Cables rise through the robot's waist and twist there by ±170°. They need a long free length, so the bundle has to be tied well above the turret's deck. We want a holder for that tie point.

Datum is the waist axis and a milled flat on the turret. The flat has two M4 threads, 10 deep, 64 and 80 mm behind the axis and 36 mm to its right. The bundle is 32 mm thick. Its centre must be held 164 mm above the flat, 26 mm behind the axis and 36 mm to its right. It is fixed with an ordinary cable tie, which must not slip up or down.

Reckon with a sideways pull of 20 N from the twisting cables. It stands in the open, but in the dry. 1,500 a year.

A tall, lightly loaded holder is cheapest as a bent strip: laser-cut from S355, folded once by 90°, deburred and zinc-plated.

The foot lies on the flat with two 4.5 mm holes 16 mm apart, so it can't turn. The upright's outer face stands 22 mm in front of the first screw. With half the bundle, 16 mm, this puts the cables where they are wanted.

The strip is 18 mm wide and 4 mm thick. At 20 N its top gives 20 × 164³/(3 × 210,000 × 96) = 1.5 mm; in 3 mm sheet it would be 3.5 mm. Stress at the bend is about 70 MPa. At 164 mm the strip narrows to 12 mm over a length of 10 mm, and the tie sits in these notches. The bend's inner radius equals the thickness.

The part in CadQuery (millimetres):

```python
"""Waist strap. The origin is the first screw, on the turret's flat, 64 mm behind the waist axis and 36 mm to its right; x is forward, z up."""

import cadquery as cq

STRAP_PITCH = 16
TONGUE_END = 10


def strap(foot, rise, t=3):
    """A strip that ends in a notched tongue for a cable tie; the legs are measured to its outer faces."""
    back, top = -STRAP_PITCH - 7, rise + TONGUE_END
    body = (
        cq.Workplane("XZ")
        .moveTo(back, 0)
        .lineTo(foot - 2 * t, 0)
        .tangentArcPoint((foot, 2 * t), relative=False)
        .lineTo(foot, top)
        .lineTo(foot - t, top)
        .lineTo(foot - t, 2 * t)
        .tangentArcPoint((foot - 2 * t, t), relative=False)
        .lineTo(back, t)
        .close()
        .extrude(9, both=True)
    )
    body = body.edges("|Z").edges("<X").fillet(3)
    body = body.edges("|X").edges(">Z").fillet(2)

    notches = (
        cq.Workplane("YZ", origin=(foot - t - 1, 0, 0))
        .pushPoints([(-9, rise), (9, rise)])
        .rect(6, 10)
        .extrude(t + 2)
    )
    body = body.cut(notches)
    body = (
        body.edges("|X")
        .edges(cq.selectors.BoxSelector((foot - t - 1, -10, rise - 6), (foot + 1, 10, rise + 6)))
        .fillet(1)
    )

    screws = (
        cq.Workplane("XY", origin=(0, 0, -1))
        .pushPoints([(0, 0), (-STRAP_PITCH, 0)])
        .circle(4.5 / 2)
        .extrude(t + 2)
    )
    return body.cut(screws)


result = strap(22, 164, t=4)
```
